In a small vacuum relief valve, this part is the inlet half: it takes a 1/4 in tube with a two-ferrule nut (7/16-20 UNF) and gives the poppet a flat seat. Heights count from that seat: a poppet disc 14 mm wide lifts 1.5 mm without touching anything, a flat spring 18.9 mm across and 0.3 mm thick is held by its rim alone (outside 17.4 mm) with its underside at 5.0 mm, the poppet's shoulder at 5.3 mm bends it, and a cap 21.8 mm in diameter with an 18.9 mm spigot is welded on at 7.0 mm. The cap has no flats, so 20 N m from its outlet nut passes through the weld and must be held here; the gas is dry nitrogen or air, 4 mm clear, and 60 are made a year.

What matters most is the height between seat and spring, because the preload is only 0.3 mm of bend. I turn the body from 316L hexagon bar and cut the seat and the spring's ledge in one chucking, so no re-clamping error gets into that figure.

The chamber is 15 mm wide, which leaves the disc 0.5 mm all round. Its floor is the seat, with a 4.6 mm gas bore. The ledge lies 5.0 mm above. Just inside it, a 17.4 mm relief goes 0.5 mm deeper, so the spring's moving arms touch nothing. A 19 mm bore above the ledge centres the cap's spigot and leaves a 1.4 mm wall to weld.

A weld 1.2 mm deep carries the 20 N m at about 25 MPa (20,000 / (2π x 10.3² x 1.2)). The 22.2 mm hexagon, 7 mm long at the inlet end, takes the counter spanner.

The part in build123d (millimetres):

```python
"""Valve body; z = 0 is the inlet's shoulder, 2 mm below the seat."""

from math import cos, radians, tan
from build123d import *

GAS_BORE = 4.6
FIT_D = 11.11
FIT_L = 10.3
FIT_RELIEF = 2.6
FIT_NECK = 9.4
FIT_NOSE = 1
FIT_MOUTH, FIT_SOCKET, FIT_DEPTH, FIT_SLOPE = 8.5, 6.5, 7.9, tan(radians(20))  # takes tube to 6.48, ASTM A269
VALVE_AF, VALVE_FACE, VALVE_HEX = 22.23, 24.6, 7
VALVE_D = 21.8
VALVE_SEAM = 9
VALVE_WALL = 2
CHAMBER_D = 15
LEDGE = 7
SPIGOT_D = 19
SPIGOT_BORE = 17.4
ARM_RELIEF = 0.5  # inside the ledge, so that the spring's arms touch nothing
UP = (Align.CENTER, Align.CENTER, Align.MIN)


def threaded(d, neck, start, end):
    """Outline (r, z) from a shoulder: relief, then a thread chamfered at both ends."""
    lead = (d - neck) / 2
    return [(neck / 2, 0), (neck / 2, start), (d / 2, start + lead), (d / 2, end - lead), (neck / 2, end)]


FIT_END = threaded(FIT_D, FIT_NECK, FIT_RELIEF, FIT_L - FIT_NOSE) + [(FIT_NECK / 2, FIT_L)]
FIT_CONE = (FIT_MOUTH - FIT_SOCKET) / 2 / FIT_SLOPE


def turned(*outline):
    with BuildPart() as body:
        with BuildSketch(Plane.XZ):
            Polygon(*outline, align=None)
        revolve(axis=Axis.Z)
    return body.part


def corners(af):
    return af / cos(radians(30))


def hex_chamfer(af, face_d):
    """Length of the 30 degree chamfer from a hexagon's round end face to its corners."""
    return (corners(af) - face_d) / 2 * tan(radians(30))


def hexagon(af, face_d, z0, z1):
    r, lead = corners(af) / 2, hex_chamfer(af, face_d)
    with BuildPart() as bar:
        with BuildSketch(Plane.XY.offset(z0)):
            RegularPolygon(r, 6)
        extrude(amount=z1 - z0)
        add(turned((0, z0), (face_d / 2, z0), (2 * r - face_d / 2, z0 + 2 * lead),
                   (2 * r - face_d / 2, z1 - 2 * lead), (face_d / 2, z1), (0, z1)), mode=Mode.INTERSECT)
    return bar.part


def tube_fitting_end():
    return turned((GAS_BORE / 2, 0), *FIT_END, (FIT_MOUTH / 2, FIT_L), (FIT_SOCKET / 2, FIT_L - FIT_CONE),
                  (FIT_SOCKET / 2, FIT_L - FIT_DEPTH), (GAS_BORE / 2, FIT_L - FIT_DEPTH))


with BuildPart() as body:
    add(hexagon(VALVE_AF, VALVE_FACE, 0, VALVE_HEX))
    Cylinder(VALVE_D / 2, VALVE_SEAM, align=UP)
    with Locations((0, 0, VALVE_SEAM)):  # the chamber's floor is the seat; the spring lies on the ledge
        CounterBoreHole(GAS_BORE / 2, CHAMBER_D / 2, VALVE_SEAM - VALVE_WALL)
        Hole(SPIGOT_BORE / 2, VALVE_SEAM - LEDGE + ARM_RELIEF)
        Hole(SPIGOT_D / 2, VALVE_SEAM - LEDGE)
    add(tube_fitting_end(), rotation=(180, 0, 0))

result = body.part
```
